Task: the floor of a satellite antenna's housing, on a drone's rear arm tip. Take the antenna's axis, at the tip's top face, as origin; x points outward along the arm.

- The tip's top face spans x = −17.5 to +10.5, y = ±13.5. On it stands a 3 mm high hollow spigot, x = −15.9 to +8.9, y = ±11.9, corners 3.4 mm, tapering 4° upward. Cables rise through it.
- The antenna has a round foot, 38 mm across, which should rest level with the spigot's top.
- A cap, 49 mm across outside and 46 mm inside at its lower edge, closes the housing from above. Its wall leans inward by 5.5° as it rises.

The antenna weighs 14 g. Sun and rain are the real load, and radio signals must pass. 40,000 a year.

With so little weight to carry, weather decides the material: ASA stands sunlight well and lets radio signals through. It is injection-moulded, parted on the face that carries the cap.

- The base is a disc 49 mm across, flush with the cap, and 3 mm thick, so its floor is level with the spigot.
- An opening of 25 × 24 mm, with the spigot's 4° taper, leaves 0.1 mm all round for glue. It locates the disc and stops it from turning.
- The opening sits off-centre, as the spigot does, yet the antenna's 38 mm foot still covers it.
- A raised ring, 45.8 mm across and 2.5 mm high, centres the cap's 46 mm bore. It narrows to 45.3 mm at its top, to clear the cap's leaning wall. Inside it, more than 2 mm stays free round the antenna's foot.
- The underside is bevelled from 49 to 43 mm across.

The model, in CadQuery:

```python
"""RTK base, the floor of the satellite antenna's housing. The brief's origin lies at (20, 0, 26) here."""

import cadquery as cq

TIP_X = 31
TIP_W = 28
TOWER_X = 2
TOWER_Z = 26
RTK_X = 20
RTK_D = 49


def tower_outline(inset):
    return (
        cq.Sketch()
        .rect(TIP_X - TOWER_X - 2 * inset, TIP_W - 2 * inset)
        .vertices()
        .fillet(5.5 - inset)
    )


RTK_FLOOR = TOWER_Z + 3

r = RTK_D / 2
base = (
    cq.Workplane("XZ")
    .polyline([
        (0, TOWER_Z),
        (r - 3, TOWER_Z),
        (r, RTK_FLOOR - 0.8),
        (r, RTK_FLOOR),
        (r - 1.6, RTK_FLOOR),
        (r - 1.85, RTK_FLOOR + 2.5),
        (r - 3.2, RTK_FLOOR + 2.5),
        (r - 3.4, RTK_FLOOR),
        (0, RTK_FLOOR),
    ])
    .close()
    .revolve(360, (0, 0, 0), (0, 1, 0))
    .translate((RTK_X, 0, 0))
)
opening = (
    cq.Workplane("XY", origin=((TOWER_X + TIP_X) / 2, 0, TOWER_Z))
    .placeSketch(tower_outline(2))
    .extrude(RTK_FLOOR - TOWER_Z, taper=4)
)

result = base.cut(opening)
```
